I need the beam that ties two wheels of a small robot chassis together, one at each end of the frame. Take its centre as the datum, x along the axles, z up.

Two rails, 20 mm square, butt against its inner long side at x = ±20, flush top and bottom. A corner bracket outside each rail is clamped to the same side by an M5 nut at x = ±48, mid-height. The nut is 10 long, 9.5 wide and reaches 5.3 deep. Under each end goes a motor bracket whose outer face is at x = ±75. Its 40 x 40 foot has 3.4 mm holes at x = ±44 and ±68, 17 mm either side of the centre line.

Buyers bolt things on top anywhere, with drop-in nuts that need 11.5 mm to turn. Each wheel pushes up with 60 N at worst, as far out as x = ±125, and its inner face is at ±88.5. Indoors. 6,000 a year.

Nuts anywhere on top and along the side mean T-slots, so this is an extruded 6063-T6 section, sawn to 150 mm so that its ends are flush with the brackets. I lay a 20 x 40 section flat: 20 matches the rails and 40 covers the bracket's foot.

The bending moment at the rail's outer edge is 60 × 95 = 5.7 N m. The top and bottom lips alone give about 800 mm³, so that is 7 MPa.

The motor brackets screw straight into eight M3 holes tapped from below, which saves loose nuts. Each hole runs up through the section's corner into the side slot, with at least 4.25 mm of thread. On the inner side, the holes at x = ±44 come up under the corner brackets' nuts, so the screws there must stop within those 4.25 mm. An M3 x 6 through the bracket's 2 mm foot goes in 4 mm.

The upper and side slots are 11.5 wide inside. The two lower ones are only 10. At 11.5 their edge would cut into the tapped holes, and at 10 there is 0.5 mm of wall left. The slots' mouths are 6.2 all round. After sawing, the beam is drilled, tapped, deburred and anodised black.

The model, in FreeCAD:

```python
"""Crossbeam."""

import FreeCAD as App
import Part
from FreeCAD import Vector
from math import sqrt

CELL = 20
BEAM_LENGTH = 150
SLOT_WIDTH, SLOT_DEPTH, SLOT_ROOM = 6.2, 6.1, 11.5  # a slot-6 drop-in nut turns under the lips
UNDER_SLOT_ROOM = 10  # a beam's two lower slots take sliding nuts only, and leave its corners thick enough to tap
LIP, LIP_CHAMFER, WEB = 1.8, 0.4, 1.5
PROFILE_CORNER, CORE_HOLE, CORE_SQUARE = 1.5, 5, 7.8
FOOT_HOLES_AT, FOOT_HOLE_SPAN = (7, 31), 34  # from the beam's end; across the beam
BEAM_HOLES = [(side * (BEAM_LENGTH / 2 - at), way * FOOT_HOLE_SPAN / 2)
              for side in (-1, 1) for at in FOOT_HOLES_AT for way in (-1, 1)]

X_AXIS = Vector(1, 0, 0)


def slot_outline(inside):
    """One T-slot, so wide inside, opening toward +y from a cell about the origin."""
    face, mouth, room = CELL / 2, SLOT_WIDTH / 2, inside / 2
    web = WEB / sqrt(2)
    half = [(mouth + LIP_CHAMFER, face), (mouth, face - LIP_CHAMFER), (mouth, face - LIP), (room, face - LIP),
            (room, room + web), (face - SLOT_DEPTH - web, face - SLOT_DEPTH)]
    return half[::-1] + [(-x, y) for x, y in half]


def prism(outline):
    """An outline of the section, run along the whole beam."""
    points = [Vector(-BEAM_LENGTH / 2, x, y) for x, y in outline]
    return Part.Face(Part.makePolygon(points + points[:1])).extrude(X_AXIS * BEAM_LENGTH)


def slot(inside, middle, angle):
    """A T-slot along the beam, in the cell about middle, turned from the top."""
    return prism(slot_outline(inside)).rotated(Vector(), X_AXIS, angle).translated(Vector(0, middle, 0))


def profile():
    """The profile, two cells wide."""
    middles = [-CELL / 2, CELL / 2]
    bar = Part.makeBox(BEAM_LENGTH, 2 * CELL, CELL, Vector(-BEAM_LENGTH / 2, -CELL, -CELL / 2))
    bar = bar.makeFillet(PROFILE_CORNER, [e for e in bar.Edges if e.BoundBox.XLength > BEAM_LENGTH / 2])

    hollows = [slot(SLOT_ROOM, middles[0], 90), slot(SLOT_ROOM, middles[-1], -90)]
    for y in middles:
        hollows.append(slot(SLOT_ROOM, y, 0))
        hollows.append(slot(UNDER_SLOT_ROOM, y, 180))
        hollows.append(Part.makeCylinder(CORE_HOLE / 2, BEAM_LENGTH, Vector(-BEAM_LENGTH / 2, y, 0), X_AXIS))

    web = WEB / sqrt(2)
    waist, neck = (CELL - CORE_SQUARE) / 2, (CELL - SLOT_ROOM) / 2 - WEB
    quarter = [(waist, CORE_SQUARE / 2 - web), (neck, CELL / 2 - neck - web), (neck, CELL / 2 - LIP)]
    half = quarter + [(-x, y) for x, y in quarter[::-1]]
    hollows.append(prism(half + [(-x, -y) for x, y in half]))
    return bar.cut(hollows)


# M3 for the motor brackets, through the floor into the side slots
holes = [Part.makeCylinder(3 / 2, CELL / 2, Vector(x, y, -CELL / 2)) for x, y in BEAM_HOLES]
beam = profile().cut(holes)

result = beam
Part.show(result)
```
